A gantry's beam rests on two hollow steel columns, and this part is the head of each column, 120 a year. Measured from its centre, the beam's mating plate above has M16 threads, 20 mm deep, at x 0, ±120 and ±240 mm and y ±150 mm, and 10 mm dowels at (−180, −150) and (180, 150). The column below measures 350 x 250 mm outside with 10 mm walls; its centre lies 50 mm toward the outer end, and its front and rear walls run on 135 mm toward the inner end. The load hanging in front of the beam can twist the joint about x with 5.6 kN·m. The column is otherwise a closed box and is heated to about 200 °C once this part is on. Room is 600 x 400 mm.

The twist pulls on one row of five bolts: 5.6 / 0.3 = 18.7 kN, or 3.7 kN each. The bolts stand 25 mm outside the column wall. In 15 mm plate, over the 120 mm that belongs to one bolt, that bends at 3,700 x 25 x 6 / (120 x 15²) = 21 MPa. With 15 mm, an M16 x 40 bolt also reaches through all 20 mm of thread above.

I cut the plate from S235 by laser, 540 x 350 mm, and weld it to the column. The bolt holes are 17.5 mm. The dowel holes are reamed after welding, since the heat would shift them. A 100 mm hole in the middle lets hot air out of the column. The hole pattern looks the same after half a turn, so one part serves both columns.

The model, in OpenSCAD:

```openscad
// Column flange.

$fn = 96;

CLEAR_16 = 17.5;
FLANGE_L = 540;
FLANGE_W = 350;
FLANGE_R = 5;
COL_FLANGE_T = 15;
FLANGE_BOLTS = grid(row(5, 120), row(2, 300));
FLANGE_DOWELS = [[-180, -150], [180, 150]];
DOWEL_D = 10;
VENT_D = 100;
eps = 0.1;

function grid(us, vs) = [for (u = us, v = vs) [u, v]];

function row(count, pitch, middle = 0) =
    [for (i = [0 : count - 1]) middle + (i - (count - 1) / 2) * pitch];

module bore(d, depth, at = [[0, 0]]) {
    for (p = at)
        translate([p[0], p[1], -eps])
            cylinder(d = d, h = depth + 2 * eps);
}

module rectangle(length, width, radius) {
    offset(r = radius)
        square([length - 2 * radius, width - 2 * radius], center = true);
}

module flange(thickness, bolt_hole) {
    difference() {
        linear_extrude(height = thickness)
            rectangle(FLANGE_L, FLANGE_W, FLANGE_R);
        bore(bolt_hole, thickness, FLANGE_BOLTS);
        bore(DOWEL_D, thickness, FLANGE_DOWELS);
    }
}

module column_flange() {
    difference() {
        flange(COL_FLANGE_T, CLEAR_16);
        bore(VENT_D, COL_FLANGE_T); // vent
    }
}

column_flange();
```
